We need a cushion for the bottom of an above-knee prosthetic socket, between the end of the wearer's limb and the metalwork. It lies on a flat aluminium plate, 70 mm across with a 38 mm hole in its middle. Four M6 button heads stand on that plate at the corners of a 36 mm square about the same centre; each is 10.5 mm across and 3.3 mm high. The socket's wall stays outside a 78 mm circle about that centre. The limb's end only rests here, because the wall and brim carry the wearer's weight. Expect warmth, sweat and daily rubbing. The limb must never feel a bolt. Quantity: 1,000 a year.

The pad has to stay soft over hard bolt heads, so its height matters most. I make it 10 mm thick, so the foam stands 6.7 mm higher than the 3.3 mm heads. Four through holes of 11.5 mm give each head 0.5 mm all round. The heads then lie in wells and do not push the foam up into lumps.

The outline is a 70 mm disc, the same as the plate, and at least 4 mm inside the wall. The middle stays closed: the foam bridges the plate's 38 mm hole, so the limb meets no edge there. Between each hole and the rim 3.8 mm of foam remains, enough to handle the pad while it is glued down.

A flat shape with plain holes suits a steel-rule die, which cuts outline and holes from foam sheet in one stroke.

CAD program (build123d, mm):

```python
"""End pad. Keeps the limb's end off the anchor plate and the bolts' heads."""

from build123d import *

BOLT_SQUARE = 36
ANCHOR_D = 70
END_PAD_T = 10
END_PAD_HOLE = 11.5
SOCKET_BOLTS = [(a * BOLT_SQUARE / 2, b * BOLT_SQUARE / 2) for a in (-1, 1) for b in (-1, 1)]


def discs(d, places=((0, 0),)):
    with BuildSketch() as sketch:
        with Locations(*places):
            Circle(d / 2)
    return sketch.sketch


with BuildPart() as part:
    with BuildSketch():
        Circle(ANCHOR_D / 2)
        add(discs(END_PAD_HOLE, SOCKET_BOLTS), mode=Mode.SUBTRACT)
    extrude(amount=END_PAD_T)

result = part.part
```
